This part leads exhaust gas from a single-cylinder engine into its muffler and helps to carry the muffler, which weighs about 5 kg and has a second support at its far end.

Datum: the centre of the exhaust flange's engine side.

- The port's bore is 29 mm; the flange is 6.35 mm thick and is welded to this part.
- The muffler is 1.2 mm sheet. Its upper wall lies 57 mm below the port's axis and its lower wall 205 mm below. The entry is 106 mm out from the datum, straight down.
- A guard lies 217 mm below the port's axis.
- The gas must leave between the two walls, through at least 1.5 times the port's area.
- Hot exhaust gas, constant shake; 40,000 a year.

If the pipe ended at the upper wall, that thin sheet would have to take the muffler's shake as bending round one weld. I run the pipe through the chamber to 210 mm below the port's axis, so it can be welded in both walls and loads them in their own plane. About 4 mm stand out below for the weld, and the guard is still clear. The lower end will be capped.

It is 32 × 1.5 mm S235 tube, whose 29 mm bore matches the port. One mandrel bend of 55 mm radius ends just above the upper wall, so the pipe is straight where it enters.

The gas leaves through eight 14 mm holes: 1,230 mm² against 660 in the port, or 1.9 times. Four drillings at 25 mm pitch go through both walls of the tube. They sit well clear of the bend and of both welds.

The part in FreeCAD (millimetres):

```python
"""Header pipe. The origin is the centre of its inlet end, inside the flange and 1 mm out from the brief's datum; Z points out from the engine, Y up."""

import math

import FreeCAD as App
import Part
from FreeCAD import Vector

PIPE_D = 32
PIPE_WALL = 1.5
HEADER_R = 55
HEADER_REACH = 105
HEADER_DROP = 210
HEADER_HOLE, HEADER_HOLES = 14, range(30, 106, 25)  # the gas leaves by these cross holes, so far from the capped end

bend_start = Vector(0, 0, HEADER_REACH - HEADER_R)
bend_mid = bend_start + Vector(
    0,
    HEADER_R * (math.cos(math.pi / 4) - 1),
    HEADER_R * math.sin(math.pi / 4),
)
bend_end = Vector(0, -HEADER_R, HEADER_REACH)

path = Part.Wire([
    Part.LineSegment(Vector(0, 0, 0), bend_start).toShape(),
    Part.Arc(bend_start, bend_mid, bend_end).toShape(),
    Part.LineSegment(bend_end, Vector(0, -HEADER_DROP, HEADER_REACH)).toShape(),
])

outer, inner = [
    path.makePipeShell([Part.Wire(Part.makeCircle(radius))], True, False)
    for radius in (PIPE_D / 2, PIPE_D / 2 - PIPE_WALL)
]
pipe = outer.cut(inner)

holes = [
    Part.makeCylinder(HEADER_HOLE / 2, 2 * PIPE_D, Vector(0, at - HEADER_DROP, HEADER_REACH - PIPE_D))
    for at in HEADER_HOLES
]

result = pipe.cut(holes)
Part.show(result)
```
